Design the spindle between a gear motor and a side brush that floats up and down on it, under a floor cleaning robot. All heights are from the top of the brush hub at its working height.

- Motor shaft: 8 mm, pointing down, its end at height 29, with a flat 3 mm from the axis.
- Motor plate: underside at height 46.
- Sliding sleeve on the brush: 12 mm bore, hard coated; its top is at 27 and may rise 3 mm, where the spindle must stop it.
- Drive to the sleeve: a 4 mm spring pin, 18 long, across the axis at height 14.
- A spring of 10 mm outside diameter pushes up with about 3 N against the spindle's foot at height 5.
- Torque: 0.6 N m, 1.2 N m at peak.
- Yearly need: 600. It runs in floor dust, without grease, and comes off with a hex key when the brush is changed.

Two diameters do the work. The shank, 11.85 mm, guides the sleeve from height 5 to 30, with 0.15 mm left for coating and play. Above it an 18 mm head forms the shoulder that stops the sleeve after 3 mm of rise. The head ends at 44, 2 mm under the motor plate.

An 8 mm bore, reamed right through, takes 15 mm of the motor shaft. An M4 set screw at height 37 bears on the shaft's flat, with 5 mm of thread in the head's wall; the thin shank could not offer that. The cross hole at height 14 lies well below the shaft's end, so the pin passes freely.

At 1.2 N m the pin presses each 1.9 mm wall with about 120 N, or 16 MPa. I choose free-cutting 303 stainless: it needs no plating that the sliding sleeve would wear off. It is turned in two chuckings, then cross drilled and tapped in a jig.

The model, in CadQuery:

```python
"""Brush spindle."""

import cadquery as cq

COUPLING_D = 18
COUPLING_H = 27
BRUSH_RISE = 3
BRUSH_PIN_Z = 14
BRUSH_SCREW_Z = 37
BRUSH_SPINDLE_TOP = 44
BRUSH_SPRING = (10, 0.6, 10)
BRUSH_POCKET = 5

COUPLING_BORE = 12
BRUSH_SHAFT = 8
BRUSH_SPINDLE = (COUPLING_BORE - 0.15, BRUSH_SPRING[2] - BRUSH_POCKET, COUPLING_H + BRUSH_RISE)  # diameter (with room for the coupling's coats), foot and shoulder of its shank

d, foot, shoulder = BRUSH_SPINDLE
shaft = (
    cq.Workplane("XY", origin=(0, 0, foot))
    .circle(d / 2)
    .extrude(shoulder - foot)
    .faces(">Z")
    .workplane()
    .circle(COUPLING_D / 2)
    .extrude(BRUSH_SPINDLE_TOP - shoulder)
    .faces("<Z")
    .edges()
    .chamfer(0.5)
    .faces(">Z")
    .workplane()
    .hole(BRUSH_SHAFT)  # H7, for the gear motor's shaft
    .faces(">Z")
    .edges()
    .chamfer(0.5)
)

screw = cq.Workplane("YZ").center(0, BRUSH_SCREW_Z).circle(4 / 2).extrude(COUPLING_D)
pin = cq.Workplane("YZ").center(0, BRUSH_PIN_Z).circle(4 / 2).extrude(d, both=True)

result = shaft.cut(screw).cut(pin)
```
